A robot's round shelf is a 5 mm metal plate of 231 mm radius. It needs a smooth white cover that wipes clean, hides the plate's edge and frames the controls. Positions are in mm from the centre, x to the rear.

- Just under the plate, the supporting pillars reach out to a radius of 236.2.
- Display: bezel 106 x 166 at (148, 0), body 94 x 154.
- Keypad: bezel 76 x 62 at (108, -121), body 64 x 50.
- 16 mm push button at (152, 112) and camera at (78, 68).
- Emergency stop at (92, 125): its 29.5 mm collar must stand on the metal.
- Supply box: M5 at (-195, ±95) and (19, ±125).
- Camera mount: M4 at (-209, ±53), with a 6.5 x 12 plug passing at (-205, 0).
- 25 a year, wiped with disinfectant daily.

A shallow round dish in white ABS, drawn over a plug, gives one surface without joints. At 25 a year a simple plug is all the tooling it needs.

The skin is 2.5 mm thick and 240 mm in radius at its rim. Its side leans 3° to release from the plug, and inside it still passes the pillars with about half a millimetre. The rim is 21 mm deep, so it hangs well below the plate and hides edge and pillar heads. The top edge is rounded to 6 mm for the cloth.

After forming, the windows are routed 1 mm larger than the bodies of display and keypad, and their bezels cover the cut edges. The hole for the emergency stop is 31 mm, wider than its collar, so a hard slap goes into the metal and not into the plastic.

The part in build123d (millimetres):

```python
"""Shelf skin."""

import math
from build123d import *

SKIN_T = 2.5
DRAFT = 3
SHELF_R = 240
SHELF_EDGE_H, SHELF_EDGE_R = 21, 6
HARNESS_D = 17
BOX_X = -88
KNOBS = ((-107, 95), (-107, -95), (107, 125), (107, -125))
DISPLAY, DISPLAY_X = (106, 166), 148
KEYPAD, KEYPAD_AT = (76, 62), (108, -121)
BEZEL = 6
SEND_AT, SEND_HOLE = (152, 112), 16.2
STOP_AT, STOP_WELL = (92, 125), 31  # the emergency stop, 0.8 m above the floor; its collar passes the skin
CALL_AT = (78, 68)
MOUNT_X = -209
MOUNT_HOLES = 106
CAMERA_WAY_X = -205
CLEAR = {3: 3.4, 4: 4.5, 5: 5.5, 6: 6.6, 8: 9}
STANDING = (Align.CENTER, Align.CENTER, Align.MIN)


def tan(angle):
    return math.tan(math.radians(angle))


KNOB_SCREWS = [(BOX_X + x, y) for x, y in KNOBS]
MOUNT_SCREWS = [(MOUNT_X, s * MOUNT_HOLES / 2) for s in (-1, 1)]
CAMERA_WAY = [(CAMERA_WAY_X, 0)]
SHELF_WINDOWS = [((DISPLAY_X, 0), DISPLAY), (KEYPAD_AT, KEYPAD)]


def dish(radius, height, edge, inset=0, skirt=0):
    """The solid under a round formed cover whose rim lies on z = 0."""
    with BuildPart() as solid:
        with Locations((0, 0, -skirt)):
            Cone(radius - inset + skirt * tan(DRAFT), radius - inset - (height - inset) * tan(DRAFT), height - inset + skirt, align=STANDING)
        fillet(solid.edges().filter_by(GeomType.CIRCLE).sort_by(Axis.Z)[-1], edge - inset)
    return solid.part


SHELF_SKIN_HOLES = [(MOUNT_SCREWS, CLEAR[4]), (CAMERA_WAY, HARNESS_D), (KNOB_SCREWS, CLEAR[5]), ([SEND_AT, CALL_AT], SEND_HOLE)]


def console_windows():
    with BuildSketch() as windows:
        for centre, (length, width) in SHELF_WINDOWS:
            with Locations(centre):
                RectangleRounded(length - 2 * BEZEL + 1, width - 2 * BEZEL + 1, 4)
    return windows.sketch


with BuildPart() as skin:
    add(dish(SHELF_R, SHELF_EDGE_H, SHELF_EDGE_R))
    add(dish(SHELF_R, SHELF_EDGE_H, SHELF_EDGE_R, SKIN_T), mode=Mode.SUBTRACT)
    extrude(console_windows(), amount=SHELF_EDGE_H, mode=Mode.SUBTRACT)
    for points, diameter in [*SHELF_SKIN_HOLES, ([STOP_AT], STOP_WELL)]:
        with Locations(*points):
            Hole(diameter / 2)

result = skin.part
```
